- Carries one pair of swinging links of a robot's brush lift, and holds two side cheeks at their distance. Each robot has four: 6,000 a year.
- Datum: the middle between the cheeks, whose inner faces are at ±112 mm. The cheeks are 3 or 6 mm thick, with 6.6 mm holes on the axis.
- Each link has a plastic bush of 10.04 mm bore, from 107.8 to 111.8 mm on either side; its outside diameter at the inner end is 12 mm.
- The links swing up to 26 degrees and must not wander sideways.
- Worst load: the deck jams on a sill, which puts 1,600 N across the shaft, half on each bush.
- Dirty water and cleaner all day, without lubrication.

One bar can be axle and spacer at once. It is 224 mm long, so the cheeks clamp against its ends, and each end is tapped M6, 19 mm deep, for a screw through the cheek.

Bright stainless 303 bar of 14 mm is left as it comes in the middle; only the ends are turned. Each journal is 9.96 mm across, 0.08 less than the bush, and 4.4 mm long for a 4 mm bush. The shoulder thus keeps the link in place with 0.4 mm of end play, however tight the screw is.

In a jam, 800 N on a journal makes 800 / (10 x 4) = 20 MPa on the bush. Around the thread, 50 mm² of steel is left, which shears at 16 MPa. Small chamfers help the bushes on, and passivation keeps the journals clean.

The part in build123d (millimetres):

```python
"""Cross shaft. Ties two cheeks together; each end is tapped, and has a journal for a link."""

import math
from build123d import *

Z = Vector(0, 0, 1)
ADD = Mode.ADD
CUT = Mode.SUBTRACT
SIDES = (1, -1)


def tan(degrees):
    return math.tan(math.radians(degrees))


RAIL_X = 112
SHAFT_D = 14
JOURNAL_D = 10
JOURNAL = 4.4


def rods(d, starts, way, length, mode=ADD, draft=0):
    """A cylinder from each start; with draft it widens along its way."""
    planes = [Plane(Vector(start), z_dir=way) for start in starts]
    if draft:
        add([Solid.make_cone(d / 2, d / 2 + length * tan(draft), length, plane) for plane in planes], mode=mode)
    else:
        add([Solid.make_cylinder(d / 2, length, plane) for plane in planes], mode=mode)


def holes(d, starts, way, depth, draft=0):
    rods(d, starts, way, depth, CUT, draft)


def outline(plane, corners):
    """A polygon on a plane; a third number rounds that corner."""
    with BuildSketch() as sketch:
        with BuildLine():
            Polyline([corner[:2] for corner in corners], close=True)
        make_face()
        for u, v, *radius in corners:
            if radius:
                fillet(sketch.vertices().sort_by_distance((u, v, 0))[0], radius[0])
    face = sketch.face()
    return plane * (face if face.normal_at().Z > 0 else -face)


def turned(profile, mode=ADD):
    """Revolves (radius, z) corners about z."""
    revolve(outline(Plane.XZ, profile), Axis.Z, mode=mode)


r, shoulder = JOURNAL_D / 2 - 0.02, RAIL_X - JOURNAL
half = [(SHAFT_D / 2, shoulder), (r, shoulder), (r, RAIL_X - 0.4), (r - 0.4, RAIL_X), (0, RAIL_X)]
with BuildPart() as shaft:
    turned(half + [(radius, -z) for radius, z in half[::-1]])
    for side in SIDES:
        holes(6, [(0, 0, side * RAIL_X)], Z * -side, 19)

result = shaft.part
```
